- Job: one sheet of the 225 mm stator core of a six-pole servo motor. It carries the alternating flux and holds the coils.
- Outside: the core is shrunk into an aluminium housing bored to 170.00 mm, and must still grip at 145 °C.
- Inside: a magnet rotor, 106.4 mm across, turns on the same axis.
- Coils: 36 equally spaced coil sides, each of 66 round wires 1.0 mm thick, laid in from the bore. Each has 0.3 mm of insulation round it and a closing strip 5 x 0.8 mm.
- Flux: about 0.3 T in the air gap, at 100 Hz; a pole is 54 mm wide at the gap. Current rises to three times its continuous value at peak.
- Torque on the whole core: 81 Nm.
- Quantity: 1,314,000 a year.

Flux at 100 Hz calls for thin, insulated sheet, so this is 0.5 mm M400-50A. More than a million a year belongs in a progressive die.

The bore is 108 mm, which leaves 0.8 mm to the rotor. The 36 slots lie between parallel teeth 4.4 mm wide. At the bore each tooth gathers 9.4 mm of gap, so it carries 9.4 × 0.3 / 4.4 = 0.64 T, with room left for peak current. The yoke behind the slots is 12 mm and carries half a pole: 27 × 0.3 / 12 = 0.68 T.

The slots reach from radius 56 to 73 mm. Inside the insulation that leaves about 96 mm² for 52 mm² of copper, which can still be wound by hand. A 3 mm mouth lets the 1 mm wires in a few at a time.

The outside is 170.30 mm, ground in the stack to between 170.285 and 170.310 mm. By 145 °C the housing has outgrown the steel by 0.234 mm, which is too much for the loose end of H6/v6: a 170.252 mm core in a 170.025 mm bore starts with 0.227 mm of interference and ends 0.007 mm loose. In that same bore a 170.285 mm core starts with 0.260 mm and keeps 0.026 mm of grip when hot.

The part in FreeCAD (millimetres):

```python
"""Stator lamination."""

import math
import FreeCAD as App
import Part
from FreeCAD import Vector

STATOR_SHRINK = 0.15  # a side; ground to 170.285 to 170.310 across, so that the aluminium housing, bored H6, still grips the core at 145 °C


def lean(depth, angle):
    return depth * math.tan(math.radians(angle))


STATOR_R = 85
BORE_R = 54
SLOTS = 36
STATOR_SHEET_T = 0.5  # insulated by baking varnish
SLOT_TOP, SLOT_FLOOR, TOOTH_W, SLOT_MOUTH, SLOT_CORNER = 56, 73, 4.4, 3, 1.5


def outline(points):
    """A closed outline on the XY plane."""
    corners = [Vector(x, y, 0) for x, y in points]
    return Part.Face(Part.makePolygon(corners + corners[:1]))


def slot_half(r, tooth, count):
    """Half the width of a slot between parallel teeth."""
    return lean(r, 180 / count) - tooth / 2 / math.cos(math.pi / count)


def slot_points(top, floor, tooth, count):
    """One slot, lying along X."""
    near, far = (slot_half(r, tooth, count) for r in (top, floor))
    return [(top, -near), (floor, -far), (floor, far), (top, near)]


def open_slot_points(bore, mouth, top, floor, tooth, count):
    """The slot with its mouth, which runs out into the bore."""
    return [(bore - 1, -mouth / 2), (top - 0.7, -mouth / 2), *slot_points(top, floor, tooth, count), (top - 0.7, mouth / 2), (bore - 1, mouth / 2)]


STATOR_SLOT = open_slot_points(BORE_R, SLOT_MOUTH, SLOT_TOP, SLOT_FLOOR, TOOTH_W, SLOTS)
outside = STATOR_R + STATOR_SHRINK
bore = BORE_R
slot = STATOR_SLOT
count = SLOTS
thickness = STATOR_SHEET_T

sheet = Part.makeCylinder(outside, thickness).cut(Part.makeCylinder(bore, thickness))

one = outline(slot).extrude(Vector(0, 0, thickness))
# the two upright edges at the slot floor
floor_corners = [
    e for e in one.Edges
    if e.CenterOfMass.x > SLOT_FLOOR - 0.001 and abs(e.CenterOfMass.z - thickness / 2) < 0.001
]
one = one.makeFillet(SLOT_CORNER, floor_corners)

axis = Vector(0, 0, 1)
sheet = sheet.cut([one.rotated(Vector(0, 0, 0), axis, i * 360 / count) for i in range(count)])

# a tooth, not a slot, lies on X
result = sheet.rotated(Vector(0, 0, 0), axis, 180 / count)
Part.show(result)
```
